- Right foot plate of a 6 kg walking robot, for artificial turf and hard floors. 6 a year.
- Datum: the top face is z = 0. y runs backward from under the ankle axis. x runs toward the other foot, from a line 6.5 mm outside the ankle axis.
- The ankle's foot bears on top from x = -9 to 22 and y = -32 to 24.5. Its M3 threads are at x = -1.5 and 14.5, y = -13 and 5.5.
- A toe bumper sits on top and laps over the front edge at y = -94. Its 2.9 mm tapping screws come from below at x = -19, 0 and 19, y = -81.
- Four cleats stand underneath, each with a 15 mm base and an M4 thread 13 mm deep. Their places are free; a wide stance is wanted.
- The other foot is a mirror image, 125 mm away between centre lines. Keep 30 mm between the two.
- Load: 60 N standing on the toes, 120 N in a hard step.

The sole must be light, yet stiff from toe to ankle. I mill it from 6061-T6, 90 x 160 x 10 mm, which leaves 35 mm between the feet.

It is hollowed from below to a 2.5 mm top with 3 mm rims. The 10 mm rims make the section about ten times as stiff lengthwise as the bare top. The hollow also takes the heads of the ankle and toe screws. Corner radii of 6.5 and 7 mm let a stout cutter do the pockets.

The corners stay solid for the cleats, which stand flush with the side edges at x = ±37.5 for the widest stance. Their M4 screws are countersunk into the top.

The heel has a notch 50 mm wide and 26 mm deep. There are also ten 2.7 mm holes in the top, two in the outer rim and a 28 x 5 mm slot in the inner rim.

The model, in CadQuery:

```python
"""Right sole."""

import cadquery as cq

BOTH = (1, -1)
CLEAR = {2: 2.2, 2.5: 2.7, 3: 3.2, 4: 4.3}  # clearance hole by thread
WINDOW_R = 6
LEG_X = 56
TONGUE_SCREW_X = 8
ANKLE_BASE_HOLES = [(s * TONGUE_SCREW_X, y) for s in BOTH for y in (-13, 5.5)]
SOLE_W, SOLE_Y, SOLE_T, SOLE_FLOOR, SOLE_RIM = 90, (-94, 66), 10, 2.5, 3
FOOT_X = 62.5
CLEAT_D = 15
CLEATS = [(s * (SOLE_W - CLEAT_D) / 2, y) for s in BOTH for y in (-86.5, 54)]
SOLE_POCKET_Y, TOE_POCKET = (-75, 37), (0, -84, 54, 14)
HEEL_NOTCH, SOLE_CORNER_R = (50, 26), 7
SOLE_TOP_HOLES = [(s * x, y) for s in BOTH for x, y in ((29.5, 54), (29.5, 28), (37.5, 28), (29.5, -60), (37.5, -60))]
SOLE_SIDE_Z, SOLE_SIDE_HOLES, SOLE_PORT = -5.5, (-41, 19), (7, 28, 5)  # the port's y, length and height
TOE_SCREWS = [(x, -81) for x in (-19, 0, 19)]


def middle(span):
    return (span[0] + span[1]) / 2


def length(span):
    return span[1] - span[0]


SUNK_HEAD = 2.24  # ISO 10642: across the head, in diameters


def rounded_block(spot, radius, height):
    """A round-cornered block standing on the sole's underside, its spot (x, y, width, length)."""
    x, y, wide, high = spot
    return (
        cq.Workplane("XY", origin=(x, y, -SOLE_T))
        .rect(wide, high)
        .extrude(height)
        .edges("|Z")
        .fillet(radius)
    )


def make_left_sole():
    """Its top is z = 0, and the leg stands inward of its middle."""
    port_y, port_l, port_h = SOLE_PORT
    outline = rounded_block((0, middle(SOLE_Y), SOLE_W, length(SOLE_Y)), 1, SOLE_T)
    notch = rounded_block((0, SOLE_Y[1], HEEL_NOTCH[0], 2 * HEEL_NOTCH[1]), SOLE_CORNER_R, SOLE_T)

    # hollow from below
    depth = SOLE_T - SOLE_FLOOR
    pocket = rounded_block(
        (0, middle(SOLE_POCKET_Y), SOLE_W - 2 * SOLE_RIM, length(SOLE_POCKET_Y)), SOLE_CORNER_R, depth
    )
    toe = rounded_block(TOE_POCKET, WINDOW_R + 0.5, depth)

    side_holes = (
        cq.Workplane("YZ", origin=(SOLE_W / 2, 0, 0))
        .pushPoints([(y, SOLE_SIDE_Z) for y in SOLE_SIDE_HOLES])
        .circle(CLEAR[2.5] / 2)
        .extrude(-SOLE_RIM)
    )
    port = (
        cq.Workplane("YZ", origin=(-SOLE_W / 2, 0, 0))
        .center(port_y, SOLE_SIDE_Z)
        .slot2D(port_l, port_h)
        .extrude(SOLE_RIM)
    )

    return (
        outline.cut(notch)
        .cut(pocket)
        .cut(toe)
        .copyWorkplane(cq.Workplane("XY"))
        .pushPoints(TOE_SCREWS + [(x + LEG_X - FOOT_X, y) for x, y in ANKLE_BASE_HOLES])
        .hole(CLEAR[3])
        .pushPoints(SOLE_TOP_HOLES)
        .hole(CLEAR[2.5])
        .pushPoints(CLEATS)
        .cskHole(CLEAR[4], SUNK_HEAD * 4, 90)
        .cut(side_holes)
        .cut(port)
    )


left = make_left_sole()

result = left.mirror("YZ")
```
